A drone's motor pod sits on the end of its arm tube. The pod cradles the tube from below, and this part closes the grip from above. Distances run from the motor's axis inward along the arm; heights from the tube's axis.
- The tube is 30 mm across with a wall of only 0.8 mm, and ends at 38 mm.
- The pod's housing fills the space above the tube up to 37.5 mm.
- The pod's flat ears, 32 x 52 mm, are centred at 59 mm, with their top 0.5 mm below the tube's axis.
- They hold four M3 threads, at 49 and 69 mm, 21.5 mm to either side.
- The motor lifts with 90 N and twists with 2.8 N m.
- Tightening the screws hard must not dent the tube.
- It is exposed to farm chemicals and rain.
- 1,800 are needed a year.

Thrust bends this joint with 90 N x 59 mm = 5.3 N m, so I make the grip long: from 38.5 to 78 mm, a half round of 30 mm bore with a 2.5 mm wall. At 1,800 a year it is die cast in A380, with only the four 3.4 mm holes drilled afterwards. Its bore runs straight through, and the outside has draft. A380 holds 3 to 4% copper and would corrode if left bare under farm chemicals and rain, so the cap is painted after drilling.

The ears are 6 mm thick and start 0.5 mm above the tube's axis. That leaves 1 mm to the pod's ears, so the cap closes on the tube first.

The screws stand outside the tube. With nothing beyond them, further tightening would tip the ears down and press the bore's edges into the 0.8 mm wall. Four small heels therefore stand at the ears' outer edges, 25 mm from the middle. They reach 0.8 mm down and land on the pod after another 0.2 mm.

The model, in CadQuery:

```python
"""Pod cap."""

import cadquery as cq

OUTER_D = 30
POD_SPLIT = 0.5
POD_DRAFT = 1.5
NECK_D, NECK_END, NECK_SEAT = 35, -78, -38
EAR_X = -59
EAR_SIZE = (32, 52)
EAR_SCREWS = (20, 43)
CAP_EAR_T = 6
HEEL, HEEL_PITCH, HEEL_GAP = (7, 2), 17, 0.2  # once the tube is gripped, the cap's heels land on the pod and keep the ears from tipping into it
CLEAR = {3: 3.4, 4: 4.5}


def half_neck(start, end, z, ear):
    """One half of the tube clamp, drafted away from the parting at z."""
    rod = cq.Workplane("YZ", origin=(start, 0, 0)).circle(NECK_D / 2).extrude(end - start)
    neck = (
        cq.Workplane("XY", origin=((start + end) / 2, 0, z))
        .rect(end - start, 2 * NECK_D)
        .extrude(NECK_D, taper=POD_DRAFT)
        .intersect(rod)
    )
    ears = (
        cq.Workplane("XY", origin=(EAR_X, 0, z))
        .placeSketch(cq.Sketch().rect(*EAR_SIZE).vertices().fillet(4))
        .extrude(ear, taper=3)
    )
    tube_seat = cq.Workplane("YZ", origin=(2 * NECK_END, 0, 0)).circle(OUTER_D / 2).extrude(-2 * NECK_END)
    top = z + ear
    return (
        neck.union(ears)
        .edges("|X")
        .edges(cq.selectors.BoxSelector((EAR_X - 1, -NECK_D / 2, top - 0.01), (EAR_X + 1, NECK_D / 2, top + 0.01)))
        .fillet(1)
        .cut(tube_seat)
    )


def cap_casting():
    heel_plan = (
        cq.Sketch()
        .rarray(HEEL_PITCH, EAR_SIZE[1] - HEEL[1], 2, 2)
        .rect(*HEEL)
        .reset()
        .vertices()
        .fillet(0.8)
    )
    heels = (
        cq.Workplane("XY", origin=(EAR_X, 0, POD_SPLIT))
        .placeSketch(heel_plan)
        .extrude(HEEL_GAP - 2 * POD_SPLIT, taper=5)
    )
    return half_neck(NECK_END, NECK_SEAT - 0.5, POD_SPLIT, CAP_EAR_T).union(heels)


cap_holes = (
    cq.Workplane("XY", origin=(EAR_X, 0, POD_SPLIT))
    .rarray(*EAR_SCREWS, 2, 2)
    .circle(CLEAR[3] / 2)
    .extrude(CAP_EAR_T)
)

result = cap_casting().cut(cap_holes)
```
